The satellite receiver of our survey quadcopter has a patch antenna, which works poorly without a conducting sheet under it. The sheet also screens the receiver from the autopilot below. It should reach about 5 mm or more past the receiver on every side; 100 a year.

Datum: the aircraft's vertical axis, x forward, on top of the four posts that carry the sheet.
- Posts: M3 threads at (17, ±26) and (-30, ±14).
- Receiver: 32 mm square, stuck on centrally. Its lead comes up from below at (-27, 0) and plugs into its rear edge.
- The domed cover's inside is 10 mm above the datum on the axis, about 2.5 mm at a radius of 42 mm, and 0.5 mm at 47 mm.

It carries only the 16 g receiver. It must not be magnetic, and it sits dry under the cover.

With almost no load, the sheet only has to conduct and lie flat. Aluminium 5052 of 0.5 mm does both, is light and isn't magnetic. It is laser-cut and tumbled, with no bends.

The posts set the size, and the dome the corners. The sheet is 58 × 64 mm, centred 6 mm behind the axis so that it reaches all four posts. Its rear corners, if left square, would lie at a radius of 47 mm, where the 0.5 mm sheet would touch the cover. Rounded to 12 mm they stay within about 42.5 mm, and clear it by some 2 mm.

A slot 8 mm wide runs 14 mm in from the rear edge. The receiver's lead comes up through it and needs no hole to be threaded through. The slot ends 5 mm behind the receiver, so the metal under the antenna stays whole. Its outer corners are rounded, to spare the lead.

The post holes are 3.4 mm.

The model, in build123d:

```python
"""Ground plane."""

from build123d import *

M3_CLEAR = 3.4
EDGE_R = 1.5  # outer corners of the lead's slot
DECK_POSTS = [(x, side * y) for x, y in ((17, 26), (-30, 14)) for side in (1, -1)]
PLANE_X = -6
PLANE_L = 58
PLANE_W = 64
PLANE_T = 0.5
PLANE_CORNER = 12


def corners(sketch):
    """The vertices at which a sketch's outline kinks."""
    found = []
    for vertex in sketch.vertices():
        ways = [edge.tangent_at(end) for edge in sketch.edges() for end in (0, 1) if (edge @ end - Vector(vertex)).length < 1e-4]
        if len(ways) == 2 and ways[0].cross(ways[1]).length > 0.05:
            found.append(vertex)
    return found


with BuildPart() as part:
    with BuildSketch() as outline:
        with Locations((PLANE_X, 0)):
            RectangleRounded(PLANE_L, PLANE_W, PLANE_CORNER)
        with Locations((PLANE_X - PLANE_L / 2, 0)):
            SlotCenterToCenter(20, 8, mode=Mode.SUBTRACT)
        fillet(corners(outline.sketch), EDGE_R)
        with Locations(*DECK_POSTS):
            Circle(M3_CLEAR / 2, mode=Mode.SUBTRACT)
    extrude(outline.sketch, amount=PLANE_T)

result = part.part
```
